Two leads leave a servo motor under this part, which must anchor them against a 50 N tug and keep out oil mist. Measured from its own front edge (y to the rear) and its own underside, the sheaths are 5.5 mm at x = 2.95 and 4 mm at x = -3.7, both 7 mm up; a loose bed, 14.1 mm wide at y = 11.7 to 18.7, brings lower jaws up to the sheaths' centres at y = 14.6 and 17.1, and a twin rubber seal with a 14 x 8.1 mm neck, 2.2 mm long, closes the rear. It sits on a rubber gasket to be pressed to 1 mm, over M2.5 threads at x = ±12.3, y = 3 and 14.6; mains and signal cores turn down through a window at y = 2.1 to 10.1 and must stay apart, the room is 40 wide, 25 long and 22 mm high, and 20,000 are made a year.

Mains cores run inside, so the cap is moulded in PA6-GF30 V0, which insulates, resists flame and is stiff enough to clamp.

Two upper jaws hang from the roof at y = 14.6 and 17.1. With the bed they close the sheaths to 85%, that is 4.7 and 3.4 mm, so a tug ends there and not at the cores. The same four screws clamp the jaws and the gasket. Collars 1 mm long round the screws meet the pad and set the gasket's height. The foot spreads to 32 mm to reach the screws.

A 1 mm wall at x = -0.75 parts the two sets of cores ahead of the bed. The rear wall is 2.2 mm thick, to match the seal's neck, and has a 13.4 x 7.5 mm slot that squeezes it by 0.32 mm a side.

The slot needs a slide at the rear, and the two blind holes share one at the front. The other walls have draft for a straight pull.

CAD program (CadQuery, mm):

```python
"""Outlet cap 80. Its four screws squeeze the gasket, and close its jaws on the cable bed's: this anchors both sheaths against pull, push and twist."""

from math import radians, tan
import cadquery as cq

DRAFT_MOULD = 1
CLEARANCE = {2: 2.4, 2.5: 2.9, 3: 3.4, 4: 4.5}
CAP_EDGE = 3
DIVIDER = 1
GASKET_FITTED = 1
JAW_T, JAW_PITCH, JAW_BACK, JAW_GRIP = 1.2, 2.5, 1.1, 0.85  # two pairs of jaws close each sheath to 85%
POWER_D = 5.5
SIGNAL_D = 4

pad_y, pad_width = 32, 32

# Outlet
cap_width, cap_top, cap_chamfer = 18, 50.6, 3.4
cap_length = 21
entry_d, entry_x, entry_y, entry_depth = 5.2, 4.4, 45.7, 2.2
cap_wall, cap_rear, foot_t = 1.8, 2.2, 2
cap_screw, cap_screw_x = 2.5, 12.3
cable_y, cable_gap, seal_wall = 40, 1.9, 1

# What follows from them
cap_height = cap_top - pad_y - GASKET_FITTED
entry_height = entry_y - pad_y - GASKET_FITTED

# In the outlet, from the cap's front face and its underside; the power cable lies on its +x side
span = POWER_D + cable_gap + SIGNAL_D
cables = ((span - POWER_D) / 2, POWER_D), ((SIGNAL_D - span) / 2, SIGNAL_D)
cable_height, divider_x = cable_y - pad_y - GASKET_FITTED, (SIGNAL_D - POWER_D) / 2
seal_width, seal_height = span + 2 * seal_wall, POWER_D + 2 * seal_wall
sheath_end = cap_wall + 10
jaws = [cap_length - cap_rear - JAW_BACK - JAW_T / 2 - k * JAW_PITCH for k in (1, 0)]
cap_screws = [(way * cap_screw_x, y) for y in (CAP_EDGE, jaws[0]) for way in (1, -1)]


def lean(height, angle):
    return height * tan(radians(angle))


def cap_profile(width, height, corner):
    """The cap seen from the front, with its draft and its two chamfers."""
    top = width / 2 - lean(height, DRAFT_MOULD) / 2
    side = [(width / 2 + lean(height, DRAFT_MOULD) / 2, 0), (top + lean(corner, DRAFT_MOULD), height - corner), (top - corner, height)]
    return cq.Workplane("XZ").polyline(side + [(-x, z) for x, z in reversed(side)]).close()


def cap_block(width, front, rear, height, corner):
    """The cap's outside or its hollow, between the front and rear faces at those y."""
    draft = lean(height, DRAFT_MOULD)
    lengthwise = (
        cq.Workplane("YZ")
        .polyline([(front, 0), (rear, 0), (rear - draft, height), (front + draft, height)])
        .close()
        .extrude(width, both=True)
    )
    return cap_profile(width, height, corner).extrude(rear, both=True).intersect(lengthwise)


def jaw_notches():
    """The room that the jaws leave for the two sheaths."""
    notches = cq.Workplane("XZ", origin=(0, jaws[0] - JAW_T / 2 - 0.3, 0))
    for x, d in cables:
        notches = notches.moveTo(x, cable_height).circle(JAW_GRIP * d / 2)
    return notches.extrude(-JAW_PITCH - JAW_T - 0.6)


def cap_hollow():
    """The room in the cap, less the upper jaws, the wall between power and signal cores, and the wall behind the front holes."""
    under_entries = entry_height - entry_d / 2 - cap_wall
    upper_jaws = (
        cq.Workplane("XY", origin=(0, 0, cable_height))
        .pushPoints([(0, y) for y in jaws])
        .rect(cap_width, JAW_T)
        .extrude(cap_height, taper=-DRAFT_MOULD / 2, combine=False)
    )
    divider_length = sheath_end - 0.3
    divider_draft = 2 * lean(cap_height, DRAFT_MOULD / 2)
    divider = (
        cq.Workplane("XY", origin=(divider_x, divider_length / 2, 0))
        .rect(DIVIDER, divider_length)
        .workplane(offset=cap_height)
        .rect(DIVIDER + divider_draft, divider_length + divider_draft)
        .loft(ruled=True)
    )
    entry_wall = (
        cq.Workplane("XY", origin=(0, (entry_depth + cap_wall) / 2, under_entries))
        .rect(cap_width, entry_depth + cap_wall)
        .extrude(cap_height, taper=-DRAFT_MOULD)
    )
    hollow = cap_block(cap_width - 2 * cap_wall, cap_wall, cap_length - cap_rear, cap_height - cap_wall, cap_chamfer - 0.6 * cap_wall)
    for jaw in upper_jaws.vals():
        hollow = hollow.cut(cq.Workplane(obj=jaw))
    return hollow.union(jaw_notches()).cut(divider).cut(entry_wall)


def cap_entries():
    """The two empty holes that face the shaft end. They are too small for a mains cable, and end in a full wall."""
    return (
        cq.Workplane("ZX")
        .pushPoints([(entry_height, x) for x in (-entry_x, entry_x)])
        .circle(entry_d / 2)
        .extrude(entry_depth, taper=DRAFT_MOULD)
    )


def cap_seal_slot():
    """The opening in the rear wall that takes the cable seal."""
    return (
        cq.Workplane("XZ", origin=(0, cap_length, cable_height))
        .slot2D(seal_width, seal_height)
        .extrude(cap_rear + 0.25, taper=DRAFT_MOULD)
    )


foot_length = jaws[0] + CAP_EDGE
foot = (
    cq.Workplane("XY", origin=(0, foot_length / 2, 0))
    .placeSketch(cq.Sketch().rect(pad_width, foot_length).vertices().fillet(2))
    .extrude(foot_t, taper=DRAFT_MOULD)
)

# collars that set the gasket's squeeze
collars = cq.Workplane("XY").pushPoints(cap_screws).circle(CLEARANCE[cap_screw] / 2 + 0.9).extrude(-GASKET_FITTED)

cap = (
    cap_block(cap_width, 0, cap_length, cap_height, cap_chamfer)
    .union(foot)
    .union(collars)
    .copyWorkplane(cq.Workplane("XY", origin=(0, 0, foot_t)))
    .pushPoints(cap_screws)
    .hole(CLEARANCE[cap_screw])
    .cut(cap_hollow())
    .cut(cap_entries())
    .cut(cap_seal_slot())
)

result = cap
```
